The right wing ends in an upswept tip made in two pieces. This is the rear one. Datum: x outboard from the wing panel's end, y aft from its leading edge, z up from its flat underside; mm.

- Inboard, x 0: continues the panel from y 258, where it is 15 high, to the trailing edge at y 330, 1.4 thick.
- Front, y 258: bonds to the front piece. That face curves upward, from z 0 to 15 at x 0 to z 46 to 57 at x 100.
- The front piece offers two 4.2 holes in this face at mid-thickness, x 15 and 60.
- Nothing beyond x 100, which is the aircraft's span limit.
- Must survive bumps on the ground; weight here costs roll response.
- 50 a year.

The shape sweeps back, tapers and climbs within 100 mm, and has to be hollow to be light. Powder printing in PA12 makes it in one piece, and the nylon gives a little when it is bumped.

From the wing's section the surface sweeps up to 46 mm and back to y 368 at the tip. The wall is 1.1 mm at the panel and, measured square to the climbing surface, about 1.5 mm outboard, where bumps land. Beyond x 88 the tip is solid, and so is the trailing edge, which is 1.4 mm thick at the panel and about 1.3 mm at the tip.

Run on straight to y 330, the wing's section would be 1.9 mm thick at x 0 and stand 0.5 mm proud of the panel's 1.4 mm. So from y 274 aft the top slopes down to the panel's edge there, and this correction fades out toward the tip. It starts behind the front face, which still matches the front piece.

A 1.1 mm wall closes the front face and gives the adhesive its area. Two tapered pegs, 4 mm at the root and 3 mm long, enter the front piece's holes and line up the surfaces while the bond sets. One slot in the inboard wall, 20 × 5 mm, lets the loose powder out and is hidden once the tip is on.

The part in CadQuery (millimetres):

```python
"""Right winglet: the left one mirrored, so outboard is -X here; Y and Z are as in the brief."""

import cadquery as cq
from math import cos, radians, sin, sqrt, tan

CHORD = 330
TIP_LENGTH = 100
UPPER_ARCS = [(5.6, 60), (80, 18), (250, 10), (900, 5), (900, 7.2)]  # radius and angle, from the leading edge aft
LOWER_ARCS = [(5.6, 78), (90, 12)]
LAND = 1  # straight between two arcs
HINGE_Y = 274  # skins end, ailerons and trailing edges begin
TRAILING_THICK = 1.4  # the panel's trailing edge
TIP_ROWS = [(0, 0, 330, 0), (20, 4, 330, 0), (45, 24, 336, 4), (70, 74, 348, 16), (88, 148, 360, 32), (TIP_LENGTH, 236, 368, 46)]
TIP_WALL, TIP_ROOM, TIP_EDGE = 1.1, 88, 2
TIP_SEAM, TIP_DOWEL, TIP_DOWEL_X, TIP_VENT = 258, 4, (15, 60), (263, 283, 5, 5.5)


def sind(angle):
    return sin(radians(angle))


def cosd(angle):
    return cos(radians(angle))


def tand(angle):
    return tan(radians(angle))


def between(a, b, part):
    return a + (b - a) * part


def smooth(knots, values, t):
    """The value at t on a curve through the given ones that never overshoots them."""
    rates = [(b - a) / (v - u) for a, b, u, v in zip(values, values[1:], knots, knots[1:])]
    slopes = [rates[0], *(2 * p * q / (p + q) if p * q > 0 else 0 for p, q in zip(rates, rates[1:])), rates[-1]]
    k = min(max(sum(t >= u for u in knots) - 1, 0), len(knots) - 2)
    h = knots[k + 1] - knots[k]
    s = (t - knots[k]) / h
    return (1 + 2 * s) * (1 - s) ** 2 * values[k] + s * (1 - s) ** 2 * h * slopes[k] + s * s * (3 - 2 * s) * values[k + 1] + s * s * (s - 1) * h * slopes[k + 1]


NOSE_Z = LOWER_ARCS[0][0] * sind(LOWER_ARCS[0][1]) + LAND * sind(LOWER_ARCS[1][1]) + LOWER_ARCS[1][0] * (1 - cosd(LOWER_ARCS[1][1]))


def contour(up):
    """The upper (1) or lower (-1) surface as stations (y, z, heading); arcs and straights take turns."""
    y, z, heading = 0, NOSE_Z, 90 * up
    arcs, stations = UPPER_ARCS if up > 0 else LOWER_ARCS, [(y, z, heading)]
    for k, (radius, angle) in enumerate(arcs):
        chord, mean = 2 * radius * sind(angle / 2), heading - up * angle / 2
        y, z, heading = y + chord * cosd(mean), z + chord * sind(mean), heading - up * angle
        stations.append((y, z, heading))
        land = LAND if k < len(arcs) - 1 else (HINGE_Y - y) / cosd(heading)
        y, z = y + land * cosd(heading), z + land * sind(heading)
        stations.append((y, z, heading))
    return stations


def surface_z(y, up=1):
    """Height of the wing's surface at y."""
    stations = contour(up)
    k = min(max(sum(y >= s[0] for s in stations) - 1, 0), len(stations) - 2)
    y0, z0, heading = stations[k]
    if k % 2:
        return z0 + (y - y0) * tand(heading)
    radius = (UPPER_ARCS if up > 0 else LOWER_ARCS)[k // 2][0]
    return z0 - up * radius * cosd(heading) + up * sqrt(max(radius ** 2 - (y - y0 - up * radius * sind(heading)) ** 2, 0))


def tip_row(x):
    return [smooth([r[0] for r in TIP_ROWS], [r[k] for r in TIP_ROWS], x) for k in (1, 2, 3)]


def tip_z(x, y, up):
    """The wing's surface, shrunk and raised toward the tip, where its trailing edge is a little blunter."""
    nose, tail, rise = tip_row(x)
    size = (tail - nose) / CHORD
    # Behind the hinge line the top slopes down to the panel's thinner edge; this fades out toward the tip
    drop = (surface_z(CHORD) - TRAILING_THICK) * max((y - nose) / size - HINGE_Y, 0) / (CHORD - HINGE_Y) * (1 - x / TIP_LENGTH)
    return rise + size * surface_z((y - nose) / size, up) + (up > 0) * ((TIP_EDGE - size * surface_z(CHORD)) * (y - nose) / (tail - nose) * x / TIP_LENGTH - drop)


def tip_section(x, wall):
    """With a wall, the room inside."""
    (nose, tail, rise), inset = tip_row(x), wall * (1 + 1.3 * (x / TIP_LENGTH) ** 2)
    front, back = (nose + 4 * inset, between(nose, tail, 0.9)) if wall else (nose, tail)
    stations = [between(front, back, f) for f in (0.004, 0.015, 0.04, 0.09, 0.16, 0.27, 0.4, 0.55, 0.7, 0.85, 1)]
    upper, lower = ([cq.Vector(x, y, tip_z(x, y, up) - up * inset) for y in stations] for up in (1, -1))
    tail_edge = cq.Edge.makeLine(lower[-1], upper[-1])
    if wall:
        edges = [
            cq.Edge.makeSpline(upper[::-1]),
            cq.Edge.makeLine(upper[0], lower[0]),
            cq.Edge.makeSpline(lower),
            tail_edge,
        ]
    else:
        tip_nose = cq.Vector(x, front, rise + NOSE_Z * (tail - nose) / CHORD)
        edges = [cq.Edge.makeSpline([*upper[::-1], tip_nose, *lower]), tail_edge]
    return cq.Wire.assembleEdges(edges)


def behind(y):
    """A block that holds all of the tip aft of y."""
    return cq.Workplane("XY", origin=(0, y, 0)).box(3 * TIP_LENGTH, CHORD, 3 * TIP_LENGTH, centered=(True, False, True))


def make_left_winglet():  # the tip's raised rear part
    """A hollow shell with a wall at its seam."""
    outside = cq.Solid.makeLoft([tip_section(TIP_LENGTH * (1 - (1 - k / 12) ** 1.6), 0) for k in range(13)])
    room = cq.Solid.makeLoft([tip_section(between(TIP_WALL, TIP_ROOM, 1 - (1 - k / 10) ** 1.3), TIP_WALL) for k in range(11)])

    y0, y1, height, z = TIP_VENT
    vent = cq.Workplane("YZ").center((y0 + y1) / 2, z).slot2D(y1 - y0, height).extrude(2 * TIP_WALL)

    rear = (
        cq.Workplane(obj=outside)
        .intersect(behind(TIP_SEAM))
        .cut(cq.Workplane(obj=room).intersect(behind(TIP_SEAM + TIP_WALL)))
        .cut(vent)
    )
    for x in TIP_DOWEL_X:
        middle = (tip_z(x, TIP_SEAM, 1) + tip_z(x, TIP_SEAM, -1)) / 2
        dowel = cq.Solid.makeCone(TIP_DOWEL / 2, TIP_DOWEL / 2 - 0.3, 3, cq.Vector(x, TIP_SEAM, middle), cq.Vector(0, -1, 0))
        rear = rear.union(cq.Workplane(obj=dowel))
    return rear


piece = make_left_winglet()

result = piece.mirror("YZ")
```
